Job: close the rear of a syringe's grip, guide the plunger rod, back up a spring and keep a finger plate in place. Zero is the grip's rear face; plus is rearward.

The grip has an M10 x 0.5 female thread from 0 to -3.5, opening into a 10.5 mm chamber. In there a sleeve's lip, 10.2 mm outside and 8 mm inside, must be stopped at -3.7. The finger plate lies on the grip: 1.5 mm thick, with an 11.2 mm hole. It has to swivel without loosening anything, and presses rearward with 60 N.

The rod is 3.9 mm and should slide under its own weight. A hub on it, 5.8 mm across, comes to rest at +3.7. The spring is 7.5 mm outside, seats at +1.7 and pushes with up to 33 N.

The joint is tightened to 1 Nm by hand tool or fingers. It is steamed at 134 °C. Quantity: 10,000 yearly.

The plate must turn while the joint stays tight, so the two are kept apart. An 11 mm land, 1.7 mm long, locks on the grip's face. The 1.5 mm plate turns round it with 0.2 mm of end play and can't undo the thread. A 14 mm rim, 2 mm thick and knurled, holds the plate; 60 N on its 55 mm² of contact is about 1 MPa.

I turn it from 303 bar, with thread, land and guide cut in one chucking so that they share an axis. The guide is reamed to 4.0 mm over 2 mm, which leaves the rod 0.1 mm of play. An 8 mm pocket takes the spring down to its seat.

The spigot's end is the sleeve's stop. Behind the thread a relief leaves a 0.6 mm wall, which carries the 93 N of plate and spring at 93 / (π x 8.6 x 0.6) = 5.7 MPa. Tightening pulls harder on it: 1 Nm gives about 1000 / (0.2 x 10) = 500 N, or 31 MPa. Together that is 37 MPa, far below the 190 MPa at which 303 yields.

CAD program (FreeCAD, mm):

```python
"""Cap. z = 0 is the front of its rim, 1.7 behind the grip's rear face; plus is rearward."""

import FreeCAD as App
import Part
from FreeCAD import Vector

EDGE = 0.2  # edge break
LEAD = 0.35
RELIEF_W, RELIEF_DEPTH = 1, 0.4  # run-out of a thread before its shoulder
KNURL_DEPTH, KNURL_W = 0.2, 0.4  # grooves of the straight knurls
PLUG_D = 10
CAP_D, CAP_L, CAP_TEETH = 14, 2, 56
SPIGOT_D, SPIGOT_L = PLUG_D, 5.4  # M10 x 0.5 into the grip, tightened to 1 Nm
LAND_D, LAND_L = 11, 1.7  # locks on the grip's end and leaves the wings free to swivel, so that they can't undo the cap
GUIDE_D, GUIDE_L = 4, 2  # the rod's reamed guides in cap and sleeve
POCKET_D = 8  # the spring's pockets in cap and sleeve


def turned(*corners):
    """A body of revolution about z through corners (diameter, z)."""
    points = [Vector(d / 2, 0, z) for d, z in corners]
    face = Part.Face(Part.makePolygon(points + points[:1]))
    return face.revolve(Vector(0, 0, 0), Vector(0, 0, 1), 360)


def knurl(d, teeth, z, length):
    """The grooves of a straight knurl on diameter d, from z upward."""
    r = d / 2
    points = [
        Vector(r - KNURL_DEPTH, 0, z),
        Vector(r + KNURL_DEPTH, -KNURL_W, z),
        Vector(r + KNURL_DEPTH, KNURL_W, z),
    ]
    groove = Part.Face(Part.makePolygon(points + points[:1])).extrude(Vector(0, 0, length))
    return [groove.rotated(Vector(0, 0, 0), Vector(0, 0, 1), 360 * i / teeth) for i in range(teeth)]


relief_d, relief = SPIGOT_D - 2 * RELIEF_DEPTH, -LAND_L - RELIEF_W
cap = turned(
    (SPIGOT_D - 2 * LEAD, -SPIGOT_L), (SPIGOT_D, -SPIGOT_L + LEAD), (SPIGOT_D, relief), (relief_d, relief),
    (relief_d, -LAND_L), (LAND_D, -LAND_L), (LAND_D, 0), (CAP_D, 0), (CAP_D, CAP_L - EDGE), (CAP_D - 2 * EDGE, CAP_L),
    (GUIDE_D + 2 * EDGE, CAP_L), (GUIDE_D, CAP_L - EDGE), (GUIDE_D, CAP_L - GUIDE_L),
    (POCKET_D, CAP_L - GUIDE_L), (POCKET_D, -SPIGOT_L + EDGE), (POCKET_D + 2 * EDGE, -SPIGOT_L),
)
cap = cap.cut(knurl(CAP_D, CAP_TEETH, 0, CAP_L))

result = cap
Part.show(result)
```
